How fast a prosthetic knee straightens is set by the screw designed here, which throttles air inside a hollow steel knob. Heights are from the knob's sharp-edged 1.5 mm air hole. Above the hole the knob is bored 3 mm up to 8 mm, then 4 mm up to the M5 × 0.5 thread, which runs from 24.5 to 32.2; over that is a well 7 mm wide, and the knob's top is at 35. Air enters from the side 2.6 mm up and must not escape past the thread at 8 bar. The fitter turns it with a screwdriver, expects to work 1.5 turns from shut, and needs a fine, steady change. It must also shut fully.

A slim cone gives the fine control: its sides lean 10 degrees, so one turn of 0.5 mm opens the gap by only 0.5 × sin 10° = 0.09 mm. At 1.5 turns the gap is 0.13 mm. The cone runs from 0.9 to 2.2 mm, so it closes on the hole's edge.

Brass C360 is soft against the steel edge and turns cleanly. The piece is about 38 mm long and slender, so it is turned in two stages, tip first. A 3.9 mm land guides it in the 4 mm bore and carries a groove of 2.4 mm for a 1 mm O-ring. Squeezed by 20 %, the ring holds the air and keeps the setting from drifting.

The 6.8 mm head stands 1 mm above the well's floor as set. Shutting takes 0.75 mm, so the cone seats before the head can touch. A slot 1 mm wide takes the screwdriver.

The part in build123d (millimetres):

```python
"""Extension needle, tip down and 1.5 turns open. The edge of the knob's air hole lies at z = -20.5."""

import math
from build123d import *

SLIP = 0.05  # play of the land in the knob's bore, on each side
NEEDLE_HEAD_D, NEEDLE_TOP, NEEDLE_SLOT_W, NEEDLE_SLOT_H = 6.8, 16.2, 1, 1.2
KNOB_BORE_D = 4
NEEDLE_THREAD_D, NEEDLE_PITCH, NEEDLE_THREAD_END, NEEDLE_NECK_Z, NEEDLE_RELIEF_W = 5, 0.5, 5.5, 12.7, 1.2
NEEDLE_RING_Z, NEEDLE_STEM_Z, NEEDLE_STEM_D, NEEDLE_TIP_D, NEEDLE_SEAT_Z, NEEDLE_SEAT_D = -9, -11, 2.2, 0.9, -20.5, 1.5
NEEDLE_GROOVE_D = 2.4
NEEDLE_GROOVE_W = 1.4
CONE_ANGLE = 10
TURNS_OPEN = 1.5
SUB = Mode.SUBTRACT


def tan(angle):
    return math.tan(math.radians(angle))


def half_section(corners):
    """The sketch of a round piece through corners (diameter, height), or (diameter, height, chamfer)."""
    spots, outline = [Vector(c[0] / 2, c[1]) for c in corners], []
    for k, (corner, spot) in enumerate(zip(corners, spots)):
        beside = (spots[k - 1], spots[(k + 1) % len(spots)])
        outline += [spot + (other - spot).normalized() * corner[2] for other in beside] if len(corner) > 2 else [spot]
    with BuildSketch(Plane.XZ) as sketch:
        with BuildLine():
            Polyline(outline, close=True)
        make_face()
    return sketch.sketch


def turn(*corners, mode=Mode.ADD):
    revolve(half_section(corners), Axis.Z, mode=mode)


def groove(floor_d, open_d, z, width):
    turn((floor_d, z - width / 2), (open_d, z - width / 2), (open_d, z + width / 2), (floor_d, z + width / 2), mode=SUB)


def cone_z(d, seat_d, seat_z, pitch, angle):
    """Where a needle's cone, standing open, has that diameter."""
    return seat_z + TURNS_OPEN * pitch + (d - seat_d) / 2 / tan(angle)


land = KNOB_BORE_D - 2 * SLIP
cone = [(d, cone_z(d, NEEDLE_SEAT_D, NEEDLE_SEAT_Z, NEEDLE_PITCH, CONE_ANGLE)) for d in (NEEDLE_TIP_D, NEEDLE_STEM_D)]
with BuildPart() as needle:
    turn((0, cone[0][1]), *cone, (NEEDLE_STEM_D, NEEDLE_STEM_Z), (land, NEEDLE_STEM_Z, 0.3), (land, NEEDLE_THREAD_END), (NEEDLE_THREAD_D, NEEDLE_THREAD_END + 0.4), (NEEDLE_THREAD_D, NEEDLE_NECK_Z), (NEEDLE_HEAD_D, NEEDLE_NECK_Z), (NEEDLE_HEAD_D, NEEDLE_TOP, 0.5), (0, NEEDLE_TOP))
    groove(land, NEEDLE_THREAD_D + 1, NEEDLE_NECK_Z - NEEDLE_RELIEF_W / 2, NEEDLE_RELIEF_W)
    groove(NEEDLE_GROOVE_D, KNOB_BORE_D, NEEDLE_RING_Z, NEEDLE_GROOVE_W)
    with Locations((0, 0, NEEDLE_TOP)):
        Box(NEEDLE_HEAD_D + 1, NEEDLE_SLOT_W, 2 * NEEDLE_SLOT_H, mode=SUB)

result = needle.part
```
